A row of hydraulic pumps, 79 kg in all, is bolted to the back of a tractor's engine and would otherwise hang from the flywheel housing. This part holds up the row's tail. Taking the point below the pump axis as datum, two M10 threads, 20 mm deep, sit in the flat pump underside 28 mm to either side. Two rubber mounts with M12 threads stand 195 mm to either side, in the same cross plane; their height can be set to suit. The tail weighs 660 N on this part, and rough ground can triple that. The frame sides are 520 mm apart. Make 20 a year, for a hot, oily bay.

The job is a short beam: loaded at ±28 mm, held at ±195 mm. A flat plate does it without a bend or a weld, so it is laser cut from S355, 426 × 60 × 12.7 mm.

At three times the weight each mount takes 990 N. The bending moment is 990 × 167 mm = 165 N m. At the section through a pump bolt hole, 49 mm of width remains, with a modulus of 49 × 12.7² / 6 = 1,317 mm³. That gives 126 MPa, about a third of the yield strength.

The pump holes are 11 mm for M10. The mount holes are 15 mm for M12, because the engine fixes where the pumps lie, and the mounts on the welded frame have to meet them. With its bolt 1.5 mm off centre, a bare head 18 mm across flats would only just reach the hole's edge on one side, so each mount bolt gets a steel washer under its head, 24 mm across and 2.5 mm thick, which laps that edge by some 3 mm. The bolts are M12 × 30: past washer and plate, 14.8 mm of thread is left for the mount.

The part in OpenSCAD (millimetres):

```openscad
// Pump cradle.
// Carries the pumps' tail on a pair of rubber mounts. The origin is in the middle of the plate's thickness, 6.35 below the pump's underside.

$fn = 96;

heavy = 12.7;
clear_10 = 11;
clear_12 = 13.5;
mount_x = 195;
cradle_bolts = 56;
corner = 10;
eps = 0.01;

module rounded_rectangle(size, r) {
    offset(r) square([size.x - 2 * r, size.y - 2 * r], center = true);
}

// Round holes through the plate.
module holes(diameter, places) {
    for (p = places)
        translate(p) cylinder(d = diameter, h = heavy + 2 * eps, center = true);
}

module pump_cradle() {
    difference() {
        linear_extrude(heavy, center = true)
            rounded_rectangle([2 * mount_x + 36, 60], corner);
        holes(clear_12 + 1.5, [[mount_x, 0], [-mount_x, 0]]);  // each bolt has a washer 24 x 2.5 under its head
        holes(clear_10, [[cradle_bolts / 2, 0], [-cradle_bolts / 2, 0]]);
    }
}

pump_cradle();
```
